Between a robot hand and its arm sits a tubular adapter, 200 a year, for indoor use. Measured from the hand's wrist face, a collar 54 mm across with a 28 mm bore fills the first 8 mm; four M3 × 20 screws enter it radially at 4 mm, with their heads flush. The arm's spigot, made to slide into a 50 mm bore, lies between 19 and 64 mm, where its shoulder begins. It has eight radial M3 threads at 42 mm, 45° apart and starting 22.5° from a collar screw. The hand puts 48 N and 8.8 N m of bending on the wrist face. Two zero marks, at 8.5° and 14.5° from a collar screw, must be readable right beside the collar. The adapter may weigh at most 90 g.

Everything that matters here is round and concentric, so the part is turned from bar. In 6061-T6 it weighs about 72 g; steel would be nearly three times that and over the limit.

A 27.94 mm nose slides into the collar's 28 mm bore. Its 13 mm bore leaves a wall of 7.5 mm, in which the four collar screws find about 7 mm of hold. Behind a 3 mm floor the tube is 54 mm outside, flush with the collar, and 50 mm inside for the spigot. It ends at 62 mm, short of the arm's shoulder.

The 2 mm wall is thinned all round by a groove 0.5 mm deep. Bending there is 9.4 N m / 3,040 mm³ = 3 MPa, and across the nose's screw holes 9.0 N m / 1,690 mm³ = 5.3 MPa; both are low for this alloy. Eight 3.4 mm holes clear the arm's screws. The zero marks are milled 0.7 mm deep, and the whole is anodised.

CAD program (FreeCAD, mm):

```python
"""Arm barrel."""

import FreeCAD as App
import Part
from FreeCAD import Vector

COLLAR_D = 54
COLLAR_T = 8
NOSE_D = 28
NOSE_BORE = 13
BARREL_D, BARREL_L, BARREL_WALL, BARREL_FLOOR, BARREL_BAND, BARREL_HOLES, BARREL_CLOCK = 54, 54, 2, 3, 5, 34, 22.5
GROOVE_W, GROOVE_DEEP, GROOVE_BREAK = 1.1, 0.5, 0.2  # behind the band; both its edges are broken
MARK_W, MARK_DEEP, MARK_L, MARK_CLOCKS = 1.5, 0.7, 3.5, (8.5, 14.5)  # the wrist's two zero marks, beside the collar

O, X, Z = Vector(0, 0, 0), Vector(1, 0, 0), Vector(0, 0, 1)

COLLAR_HOLES = [90 * k for k in range(4)]
ARM_HOLES = [BARREL_CLOCK + 45 * k for k in range(8)]

r, nose, end = BARREL_D / 2, NOSE_D / 2 - 0.03, COLLAR_T + BARREL_L
band, floor = COLLAR_T + BARREL_BAND, COLLAR_T + BARREL_FLOOR
groove = [(r, band - GROOVE_BREAK), (r - GROOVE_BREAK, band), (r - GROOVE_DEEP, band),
          (r - GROOVE_DEEP, band + GROOVE_W), (r - GROOVE_BREAK, band + GROOVE_W), (r, band + GROOVE_W + GROOVE_BREAK)]
outline = [(NOSE_BORE / 2, 0), (nose - 0.5, 0), (nose, 0.5), (nose, COLLAR_T), (r - 0.6, COLLAR_T), (r, COLLAR_T + 0.6), *groove,
           (r, end - 0.5), (r - 0.5, end), (r - BARREL_WALL + 0.5, end), (r - BARREL_WALL, end - 0.5), (r - BARREL_WALL, floor), (NOSE_BORE / 2, floor)]
profile = Part.makePolygon([Vector(x, 0, z) for x, z in outline + outline[:1]])
barrel = Part.Face(profile).revolve(O, Z, 360)

collar_hole = Part.makeCylinder(3 / 2, nose + 1, Vector(0, 0, COLLAR_T / 2), X)
for clock in COLLAR_HOLES:
    barrel = barrel.cut(collar_hole.rotated(O, Z, clock))

arm_hole = Part.makeCylinder(3.4 / 2, 5, Vector(r - 4, 0, COLLAR_T + BARREL_HOLES), X)
for clock in ARM_HOLES:
    barrel = barrel.cut(arm_hole.rotated(O, Z, clock))

mark = Part.makeCylinder(MARK_W / 2, MARK_L, Vector(r - MARK_DEEP + MARK_W / 2, 0, COLLAR_T))
for clock in MARK_CLOCKS:
    barrel = barrel.cut(mark.rotated(O, Z, clock))

result = barrel
Part.show(result)
```
